At each end of a slide's stroke a stop screw runs into an elastic buffer. This part holds the buffer and takes the blow if it is overloaded. Datum: the holder's face that the part rests on.

- Holder: aluminium, bore 16 H6, at least 13 mm deep and open behind. The part must stay tight without fasteners from 5 to 50 °C.
- Room in front of the face: 3 mm, within 21 mm diameter.
- Buffer: 12.2 mm diameter, 12 mm long, with a barb of 13.55 mm within 1.3 mm of its foot. A core hole, 5.5 mm wide and 9 mm deep, runs in from its foot. It bulges into the core and outward when squeezed.
- Stop screw: 12 mm nose, 3.5 mm long, then a 14.75 mm collar. The collar must land after 2.5 mm of squeeze.
- 2,750 N through the buffer; more, as impact, through the collar.
- 3,000 needed a year.

The collar may strike the rim, so the rim has to be hard. The shank has to hold in aluminium by its fit alone. Stainless 420 hardens and resists rust. I turn the cup, harden its rim and grind the shank.

The shank is 16.03 mm h5, which is 0.011 to 0.030 mm tight in the H6 bore. At 50 °C the aluminium outgrows it by about 0.006 mm, and it still grips. A neck under the flange gives the grinding wheel room, so the flange seats flat.

The pocket is 13 mm deep. The buffer's face then lies 1 mm below the rim, and the 3.5 mm nose squeezes it by exactly 2.5 mm before the collar lands. At 13 mm wide, the pocket leaves 0.4 mm all round for the bulge, and the buffer's core takes the rest: at full squeeze the pocket has 1,260 mm³ under the nose, and the buffer fills about 1,200 mm³. A 13.6 mm groove at the bottom catches the barb.

The flange is 19 mm across and 2.5 mm thick. The thinnest ring, at the barb's groove, carries 2,750 N at 49 MPa.

CAD program (build123d, mm):

```python
"""Stop cup. Its rim is z = 0; the holder's face is z = 2.5, and the shank points to +z."""

from math import radians, tan
from build123d import *

LEAD = 0.3  # chamfer of the flange's edge
SEAL_LEAD, SEAL_RAMP = 0.6, 0.6 / tan(radians(30))  # 30 degree lead-in of the shank
CUP_FLANGE_D, CUP_FLANGE_T, CUP_POCKET_D = 19, 2.5, 13
CUP_SHANK_D = 16.03
CUP_L = 15.5
CUP_POCKET_DEEP = 13
CUP_NECK_D = 15.6
CUP_NECK_W = 1.1
CUP_GROOVE_D, CUP_GROOVE_W = 13.6, 1.5  # takes the buffer's barb
RIM_BREAK = 0.1
DOWN = (Align.CENTER, Align.CENTER, Align.MAX)


def facing(normal, points):
    """Places on a face, with z along its outward normal."""
    return Locations(*[Plane(origin=point, z_dir=normal).location for point in points])


def hole(d, depth, lead=0.0):
    """A hole into the face at each current place, with a lead-in chamfer."""
    Cylinder(d / 2, depth, align=DOWN, mode=Mode.SUBTRACT)
    if lead:
        Cone(d / 2, d / 2 + lead, lead, align=DOWN, mode=Mode.SUBTRACT)


def outline(plane, points):
    """A closed outline on a plane."""
    with BuildSketch(plane) as sketch:
        with BuildLine():
            Polyline(*points, close=True)
        make_face()
    return sketch.sketch


def turned(points):
    """The half section of a round piece, from (diameter, z) corners."""
    return outline(Plane.XZ, [(d / 2, z) for d, z in points])


def ring(inner, outer, start, width):
    """The half section of a plain ring or groove."""
    return turned([(inner, start), (outer, start), (outer, start + width), (inner, start + width)])


with BuildPart() as cup:
    revolve(turned([(0, 0), (CUP_FLANGE_D - 2 * LEAD, 0), (CUP_FLANGE_D, LEAD), (CUP_FLANGE_D, CUP_FLANGE_T),
                    (CUP_SHANK_D, CUP_FLANGE_T), (CUP_SHANK_D, CUP_L - SEAL_RAMP),
                    (CUP_SHANK_D - 2 * SEAL_LEAD, CUP_L), (0, CUP_L)]), Axis.Z)
    revolve(ring(CUP_NECK_D, CUP_FLANGE_D, CUP_FLANGE_T, CUP_NECK_W), Axis.Z, mode=Mode.SUBTRACT)
    with facing((0, 0, -1), [(0, 0, 0)]):
        hole(CUP_POCKET_D, CUP_POCKET_DEEP, RIM_BREAK)
    revolve(ring(0, CUP_GROOVE_D, CUP_POCKET_DEEP - CUP_GROOVE_W, CUP_GROOVE_W), Axis.Z, mode=Mode.SUBTRACT)

result = cup.part
```
